Under a cleaning robot, a roller turns in a tunnel open below. This frame closes the tunnel's edge, keeps the roller in and carries a rubber blade. The owner removes it by hand to clear hair.

Datum: roller axis and the tunnel's left end, in mm.

- Tunnel: 165 long, underside 12.5 below the axis; inside, 1.8 to 163 long and 21.7 to each side.
- Roller: radius 19.5, from 6 to 156. Its end cap rests on the guard from 160.7, 22 wide.
- Lugs 8 wide at 18 and 150, on both sides, 24.7 from the axis; their upper edges are 2.5 below it.
- Blade: 155 long from 3.5, bonded 18 to 25 behind the axis, 15 below it.
- The tunnel swings about an axis 44 ahead, 0.5 above. The guard must stop its rise at 2.3° on the belly, 9.5 below the axis and open from 28 behind to 32 ahead.
- Floor: 19.5 below the axis.
- 60,000 a year.

Removal by hand calls for snaps, so the guard is an ABS moulding with four hooks.

Each hook is 7.2 mm wide and 1.5 mm thick at its root, and its barb sits 10.6 mm up. To pass the lug it bends 0.65 mm, a strain of 1.5 × 1.5 × 0.65 / 10.6² = 1.3 %, which ABS stands repeatedly. The barb's back slopes at 45°, so a downward pull frees it. Windows below the barbs let the mould's core form them without slides.

The frame is 2.5 mm thick, which leaves 4.5 mm over the floor. Its 155 × 34 mm opening clears the roller by 2 mm at the upper face. Four pegs locate it in the tunnel's corners.

The rear edge reaches 31.5 mm behind the axis, under the belly, with a gap of 3 mm. At 75.5 mm from the pivot this closes at 2.3°. Front and rear edges are bevelled for sills.

The model, in FreeCAD:

```python
"""Brush guard.

x runs to the right along the roller, y ahead, z up from the floor.
The roller's axis lies at y = 11, z = 19.5, and the tunnel's left end at x = -66."""

import math

import FreeCAD as App
import Part
from FreeCAD import Vector

DRAFT = 0.6
SIDES = (1, -1)
ROLLER = (11, 19.5)
ROLLER_X = (-60, 90)
TUNNEL_R, TUNNEL_X, TUNNEL_FOOT, GUARD_Z = 23.5, (-66, 99), 7, 4.5
GUARD_HOOKS = (-48, 84)
CATCH_Z = 17


def box(x0, x1, y0, y1, z0, z1):
    return Part.makeBox(x1 - x0, y1 - y0, z1 - z0, Vector(x0, y0, z0))


def section(points, x0, x1):
    """A polygon of (y, z) points drawn out along x."""
    corners = [Vector(x0, y, z) for y, z in points]
    return Part.Face(Part.makePolygon(corners + corners[:1])).extrude(Vector(x1 - x0, 0, 0))


def tapered(size, at, z0, z1, draft=DRAFT):
    """A block about its middle that narrows from z0 to z1 by the draft."""
    a, b, h = size[0] / 2, size[1] / 2, z1 - z0
    d = h * math.tan(math.radians(draft))
    # a wedge narrows along y, so stand it up
    block = Part.makeWedge(-a, 0, -b, d - b, d - a, a, h, b, b - d, a - d)
    block.Placement = App.Placement(Vector(at[0], at[1], z0), App.Rotation(Vector(1, 0, 0), 90))
    return block


BLADE_X = (ROLLER_X[0] - 2.5, ROLLER_X[1] + 2.5)


def guard_hook(s):
    """Section of a hook that snaps over the tunnel's lug, and lets go by its 45 degree back when the guard is pulled down."""
    face = ROLLER[0] + s * (TUNNEL_R + 1.3)
    return [(face + s * dy, z) for dy, z in ((0.12, TUNNEL_FOOT), (1.6, TUNNEL_FOOT), (1.3, CATCH_Z + 3.4), (0.3, CATCH_Z + 3.4), (-0.75, CATCH_Z + 1), (-0.75, CATCH_Z + 0.6), (0, CATCH_Z - 0.15))]


def hook_windows(top=TUNNEL_FOOT):
    windows = []
    for x in GUARD_HOOKS:
        for s in SIDES:
            y0, y1 = sorted((ROLLER[0] + s * (TUNNEL_R + 1.42), ROLLER[0] + s * (TUNNEL_R - 1)))
            windows.append(box(x - 4.5, x + 4.5, y0, y1, GUARD_Z, top))
    return windows


guard = section([(-20.5, TUNNEL_FOOT), (-20.5, TUNNEL_FOOT - 1), (-18, GUARD_Z), (39, GUARD_Z), (44, TUNNEL_FOOT - 1), (44, TUNNEL_FOOT)], *TUNNEL_X)

opening = box(*BLADE_X, ROLLER[0] - 17, ROLLER[0] + 17, GUARD_Z, TUNNEL_FOOT)
opening = opening.makeFillet(3, [e for e in opening.Edges if e.BoundBox.ZLength > 1])
guard = guard.cut(opening)

added = []
for x in GUARD_HOOKS:
    for s in SIDES:
        hook = section(guard_hook(s), x - 4, x + 4)
        added.append(hook.common(tapered((7.2, 110), (x, 5), TUNNEL_FOOT, 30)))

# locate it in the tunnel's corners
for x in (TUNNEL_X[0] + 3, TUNNEL_X[1] - 3.2):
    for s in SIDES:
        added.append(tapered((2, 3), (x, ROLLER[0] + s * 19.8), TUNNEL_FOOT, TUNNEL_FOOT + 2.5, 3))

guard = guard.multiFuse(added).removeSplitter()
guard = guard.cut(hook_windows()).removeSplitter()

result = guard
Part.show(result)
```
